Cooled oil returns to a transformer through this flange, which stays for good on the end of a steel pipe of 88.9 mm outside diameter. It bolts to a valve with a DN 80 radiator face to IEC 60076-22-2: 150 mm square, with four 18 mm holes for M16 on a 160 mm circle, on the diagonals. The valve's face is plain, so the seal belongs on this side: a nitrile O-ring of 105 mm bore and 5 mm cord. The ring must stay in place while the radiator, hanging in slings, is brought up to the valve. Oil reaches 105 °C, and 2.5 bar in the leak test. The yearly number is 1,000.

With the outline and holes fixed by the standard, what remains is the seal, the thickness and the joint to the pipe. I laser cut the blank from S235 plate, then face, groove and drill it to 14 mm before welding, so no chips fall into the oil.

The groove's inner wall is 107 mm across. That stretches the ring by 2%, so it grips and doesn't drop out of the upright face. The groove is 3.8 mm deep, which squeezes the cord by (5 - 3.8) / 5 = 24% when metal meets metal. At 7 mm wide it has 26.6 mm² for a cord of 19.6 mm², so the rubber has room. Between groove and bolt holes 10.5 mm of steel remain.

In test, pressure over the groove's 121 mm pushes with 0.25 x 11,500 = 2.9 kN, light work for four M16. The bore of 89.3 mm slips over the pipe.

CAD program (OpenSCAD, mm):

```openscad
// Outlet flange.

$fn = 192;

OUTLET_W = 150;
OUTLET_R = 18;
FLANGE_T = 14;
OUTLET_CIRCLE = 160;
OUTLET_HOLE = 18;
OUTLET_BORE = 89.3;
GROOVE_D = 107;
GROOVE_W = 7;
GROOVE_H = 3.8;

eps = 0.01;

module outlet_outline() {
    difference() {
        offset(r = OUTLET_R)
            square(OUTLET_W - 2 * OUTLET_R, center = true);
        circle(d = OUTLET_BORE);
    }
}

module groove() {
    translate([0, 0, FLANGE_T - GROOVE_H])
        linear_extrude(GROOVE_H + eps)
            difference() {
                circle(r = GROOVE_D / 2 + GROOVE_W);
                circle(d = GROOVE_D);
            }
}

module flange() {
    difference() {
        linear_extrude(FLANGE_T)
            outlet_outline();
        groove();
        for (a = [45 : 90 : 315])
            rotate([0, 0, a])
                translate([OUTLET_CIRCLE / 2, 0, -eps])
                    cylinder(d = OUTLET_HOLE, h = FLANGE_T + 2 * eps);
    }
}

flange();
```
